A camera and a lamp at the tail of a sewer crawler look out through two glass discs, 17 mm across and 2 mm thick. This part holds the discs against their O-rings. Measured from the M3 tapped hole in the middle of the housing's flat rear face, the discs sit 15 mm to each side and stand 0.1 mm off that face; each seal's groove is 16.4 mm across. The housing is 64 mm wide and reaches 12 mm up and down from the hole, where the hull begins below. Gas at 1 bar pushes the discs outward. The tether joint folds up to 5 mm behind the face, so everything must stay within that. It is washed with sewage and jetted clean. Yearly need: 300.

The folded tether joint leaves 5 mm, so I make a plate 3.5 mm thick, milled from 6061 and anodised. Each disc drops into a pocket 17.1 mm across and 2.1 mm deep, which leaves a 1.4 mm lip round a 14 mm sight hole. The hole flares outward, so that the edge cuts less into the view.

At 1 bar each disc pushes with 0.1 x 16.4² x π/4 = 21 N. One countersunk M3 screw midway between them carries both, 42 N plus the squeeze of the seals, and its head lies flush. The price of a single screw is that on the bench only clamping friction keeps the plate from turning, so it must be held level while it is tightened. The outer edges have a 1.5 mm chamfer, and the face has a shallow conical scallop above and below the screw.

The part in CadQuery (millimetres):

```python
"""Rear bezel. y points to the crawler's rear and z up; the housing's tapped hole opens at (0, 140, 100)."""

import cadquery as cq

SIDES = (1, -1)
CLEARANCE = {1.6: 1.8, 2: 2.2, 2.5: 2.7, 3: 3.2, 4: 4.3, 5: 5.3}  # ISO 273, fine; medium for M1.6
TAIL_STEP = 88
REAR_X, REAR_BACK, REAR_TOP, BEZEL_T, EYE_X, EYE_Z = 32, 140, 112, 3.5, 15, 100
SCALLOP_D, BEZEL_SCALLOPS = 43, [(0, REAR_BACK + BEZEL_T, EYE_Z + s * 28) for s in SIDES]
GLASS_FLOAT = 0.1
GLASS_T = 2
BEZEL_SCREW = 3


def countersink(d):
    """Across the mouth, for a head to ISO 10642."""
    return 2.24 * d + 0.04


front = cq.Workplane("XZ", origin=(0, REAR_BACK, EYE_Z))
rear = cq.Workplane("ZX", origin=(0, REAR_BACK + BEZEL_T, EYE_Z))

bezel = (
    cq.Workplane("XY", origin=(0, REAR_BACK, TAIL_STEP + 0.3))
    .box(2 * REAR_X, BEZEL_T, REAR_TOP - TAIL_STEP - 0.3, centered=(True, False, False))
    .edges("|Y")
    .chamfer(5)
    .faces(">Y")
    .edges()
    .chamfer(1.5)
)

# Windows, with a lead-in at the rear and a seat for the glass at the front
bezel = (
    bezel.copyWorkplane(rear)
    .pushPoints([(0, s * EYE_X) for s in SIDES])
    .cskHole(14, 14 + 2 * 0.8, 90)
    .copyWorkplane(front)
    .pushPoints([(s * EYE_X, 0) for s in SIDES])
    .circle(17.1 / 2)
    .cutBlind(-(GLASS_T + GLASS_FLOAT))
)

# Scallops in the upper and lower edges
for place in BEZEL_SCALLOPS:
    scallop = cq.Solid.makeCone(
        SCALLOP_D / 2, (SCALLOP_D - 14) / 2, 3, pnt=cq.Vector(*place), dir=cq.Vector(0, -1, 0)
    )
    bezel = bezel.cut(cq.Workplane(obj=scallop))

bezel = bezel.copyWorkplane(rear).cskHole(CLEARANCE[BEZEL_SCREW], countersink(BEZEL_SCREW), 90)

result = bezel
```
